Turning this sleeve by hand closes a hand drill's chuck on bits of 1 to 8 mm. Its rear end face is the datum. A back piece with a 25 mm flange seats there and screws in with an M22 x 1 thread, reaching 9 mm deep. Three loose jaws, 16 mm long, form a cone of 20° a side with a cylinder 3.6 mm long behind it: 14 mm across at the heels and 5 mm at the tips when shut, with the heels 21.5 mm ahead of the datum. To open, they slide 11 mm back relative to the sleeve, and the heels spread to 22 mm. To hold an 8 mm bit against 1.5 N m, each jaw presses outward with about 830 N, taking friction as 0.15. The surface must give bare fingers a grip and stand a damp shed. We need 30,000 a year.

The sleeve is all round surfaces, so it is turned from free-cutting steel, 11SMnPb30. Cone and thread are cut in one chucking to keep the jaws concentric with the back piece. The cone is then case-hardened against the sliding jaws, and the sleeve is plated.

It is 30.5 mm long. The 20° cone narrows to a 10.1 mm mouth, through which the tips emerge as they close. Behind the cone, a 22.6 mm chamber clears the spread heels by 0.3 mm all round, and gives the threading tool room to run out after the 9 mm thread.

The outside is 27 mm across, which leaves about 1.9 mm over the chamber beneath the knurl. The diamond knurl is 0.3 mm deep and 15.3 mm long. The front 14 mm tapers to 16.5 mm, still 3.2 mm thick at the mouth, so the user can see the bit.

CAD program (CadQuery, mm):

```python
"""Chuck shell. From the rear face to the nose."""

from math import cos, radians, sin, tan
import cadquery as cq

edge = 0.4  # chamfer on the rear outer edge
jaw_tip = -120.5
shell_nose = -113.5
shell_rear = -83
shell_d, nose_d, nose_length, nose_radius = 27, 16.5, 14, 0.8
knurl_teeth, knurl_rows, knurl_depth = 60, 22, 0.3  # diamond knurl, pitch 1
back_d = 25
cone_angle, jaw_tip_d = 20, 5
shell_thread = 22
shell_thread_length = 9
chamber_d = 22.6
cone_slope = tan(radians(cone_angle))
shell_length = shell_rear - shell_nose
mouth_d = jaw_tip_d + 2 * (shell_nose - jaw_tip) * cone_slope
cone_start = shell_length - (chamber_d - mouth_d) / 2 / cone_slope


def knurl(length):
    """The shell's grip: rows of points, each row half a pitch round from the last."""
    rows = []
    for row in range(knurl_rows + 1):
        z = length * row / knurl_rows
        points = []
        for k in range(2 * knurl_teeth):
            r = shell_d / 2 - knurl_depth * ((row + k) % 2)
            angle = radians(180 * k / knurl_teeth)
            points.append(cq.Vector(r * cos(angle), r * sin(angle), z))
        rows.append(cq.Wire.makePolygon(points, close=True))
    bore = cq.Workplane("XY").circle(back_d / 2).extrude(length)
    return cq.Workplane(obj=cq.Solid.makeLoft(rows, True)).cut(bore)


def make_ring(outer, bore, height):
    return cq.Workplane("XY").circle(outer / 2).circle(bore / 2).extrude(height)


grip = shell_length - nose_length - 3 * edge
shell = (
    cq.Workplane("XZ")
    .polyline([(shell_thread / 2, 0), (shell_d / 2, 0), (shell_d / 2, shell_length - nose_length), (nose_d / 2, shell_length),
               (mouth_d / 2, shell_length), (chamber_d / 2, cone_start), (chamber_d / 2, shell_thread_length),
               (shell_thread / 2, shell_thread_length)])
    .close()
    .revolve(360, (0, 0, 0), (0, 1, 0))
)
shell = shell.faces("<Z").edges(cq.selectors.RadiusNthSelector(-1)).chamfer(edge)
shell = shell.faces(">Z").edges(cq.selectors.RadiusNthSelector(-1)).fillet(nose_radius)
shell = shell.cut(make_ring(shell_d + 1, back_d + 0.5, grip).translate((0, 0, 2 * edge)))
shell = shell.union(knurl(grip).translate((0, 0, 2 * edge)))

result = shell
```
